- Swings three earthing blades together through 60°, and leads 10 kA for 1 s from them to an earth braid.
- Datum: the middle pole's centre, plus to the right.
- It turns in three 3 mm plates with slots 20.4 mm wide, centred at -436.5, -36.5 and 363.5 mm.
- Rigid with it: blade pairs, 15 mm wide overall, at -527, -127 and 273 mm, with half-round notches 20 mm across; a crank at 162 mm; a stop cam at -409 mm; thrust collars outside the outer plates.
- The braid's M10 screw enters at 413 mm, through a pad 34 mm long.
- Worst load: blades frozen down and 75 N m on the hand drive. Once the play is taken up, a link passes the drive's axis at 28 mm. It pulls the crank with 75 / 0.028 = 2.7 kN, square to the shaft and 57 mm from its axis.
- Open air, 10 mm of ice, 25 years.
- 1,500 a year.

All that sits on the shaft has a round bore, a half-round notch or a pad of its own, so the shaft can stay a plain 20 mm bar. It is sawn from bright S355 to 980 mm and chamfered 1 mm at the ends.

The frozen case decides the steel. The crank pulls halfway between two supports 400 mm apart, and the bar runs on over the third: about 0.2 x 2,700 x 400 = 216 N m, or 275 MPa. The twist, 2,700 x 57 = 154 N m, adds 98 MPa of shear. Together that is about 325 MPa. S235 would stay bent; S355 yields at about 345 MPa, so this margin must be tested.

The fault current is 10,000 / 314 = 32 A/mm² along the bar, which 1 s of it warms only moderately.

The left end stands 5.5 mm beyond the last blade, which leaves room for its weld. At the right, an M10 thread runs through the bar, 27 mm from the end. It lies outside the blades and the crank, so it doesn't weaken the twisted length. Zinc and paint cover the bar, but the journals stay in bare zinc.

The part in FreeCAD (millimetres):

```python
"""Earthing shaft. Its right end, 440 mm right of the middle pole's centre, lies on z = 0, and z runs to the left."""

import FreeCAD as App
import Part
from FreeCAD import Vector

LEAD_IN = 1
POLE_PITCH = 400
EARTH_BOLT_AT = (13, 20)  # the frame's earth bolt, from a pole's centre
SHAFT_D = 20
SHAFT_X = (-540, 440)
SHAFT_L = SHAFT_X[1] - SHAFT_X[0]
BOND_X = POLE_PITCH + EARTH_BOLT_AT[0]
BOND_THREAD, BOND_HOLE = 10, SHAFT_X[1] - BOND_X  # tapped through the shaft, this far from its end

shaft = Part.makeCylinder(SHAFT_D / 2, SHAFT_L)
shaft = shaft.makeChamfer(LEAD_IN, [e for e in shaft.Edges if isinstance(e.Curve, Part.Circle)])
bond = Part.makeCylinder(BOND_THREAD / 2, 2 * SHAFT_D, Vector(-SHAFT_D, 0, BOND_HOLE), Vector(1, 0, 0))
shaft = shaft.cut(bond)

result = shaft
Part.show(result)
```
